- Draws a pod of up to 9 kg onto the locating pins of a load port, by a hold-down lip under the pod.
- Datum: the seat plane is z = 0; the axis is that of an upright swing cylinder's rod.
- Rod: 6 mm, threaded M6 from z = -5 to +6 mm when raised.
- Motion: raised, the clamp stands crosswise so that the pod can land. It then turns 90° while sinking 5 mm.
- Lip: its upper face lies between z = 9 and 14 mm, and may be gripped up to 18 mm from the axis.
- Dock plate: a 12.5 mm hole round the axis from z = -3 to 0. Below it the way is at least 14 mm wide, down to a floor at z = -12 mm.
- Pull: 75 N, at most 90 N.
- Works in filtered air beside open wafer pods, so nothing may flake off.
- 100 a year.

The clamp has to pass over the lip, turn, and pull down with up to 90 N. It is a 12 mm stem with an off-centre hook on top, milled in one piece from 304 stainless steel. The steel is only passivated, so there is no coating to flake.

A cylinder that sinks 5 mm as it turns does not cover the lip's range. With its underside going from z = 14 to 9 mm, the hook would run into the edge of a lip at 14 mm, and would only touch one at 9 mm, with no stroke left to pull. So the load port's designer is asked for a cylinder that turns the clamp by 90° at the top, without sinking, and then pulls it straight down by 7 mm, with the same force and the same height of the raised rod. A piston on a cam sinks as it turns, so the turn needs a drive of its own. The clamp is drawn for that cylinder: the hook's underside goes from z = 15 to 8 mm, 1 mm beyond the lip's range at each end. On the old cylinder it would still strike a high lip, and would stop at 10 mm, above a low one, so the clamp can't be used before the cylinder is changed. The pod must leave room for the raised hook's top, at up to z = 19.5 mm. The hook reaches 18 mm from the axis, 12 mm beyond the stem. At 18 mm wide and 4 mm thick it sees 90 N × 12 mm / (18 × 4² / 6 mm³) = 22.5 MPa, which is low for this steel.

The stem has 0.25 mm all round in the plate's hole. Its foot sinks from z = -4 to -11 mm and stays 1 mm above the floor. The M6 hole is blind and 13 mm deep: it takes 10 mm of the rod's thread and leaves the top of the clamp solid. The thread alone would not keep the clamp from turning: the rod has no shoulder, and its tip ends 3 mm short of the hole's end. A hook that has turned can miss the lip or stand in the way of a landing pod. So the clamp is set crosswise on the raised rod, with its underside as near to z = 15 mm as the thread allows, and locked with medium-strength threadlocker, with the activator for stainless steel, and any that is squeezed out is wiped off. The height can be out by half the thread's pitch, 0.5 mm, which leaves 0.5 mm to spare at both ends of the lip's range and above the floor.

The part in OpenSCAD (millimetres):

```openscad
// Pod clamp.

$fn = 96;

eps = 0.01;

module oblong(w, h, r, at = [0, 0]) {
    translate(at)
        offset(r)
            square([w - 2 * r, h - 2 * r], center = true);
}

module disc(d, z0, z1) {
    translate([0, 0, z0])
        cylinder(d = d, h = z1 - z0);
}

// Stands crosswise while a pod is set down, then swings over the pod's hold-down lip and draws it onto the pins.
difference() {
    union() {
        disc(12, -4, 15 + eps);
        translate([0, 0, 15])
            linear_extrude(19 - 15)
                oblong(18, 26, 4, [0, -5]);
    }
    disc(6, -4 - eps, 9);  // M6, locked on the rod with threadlocker
}
```
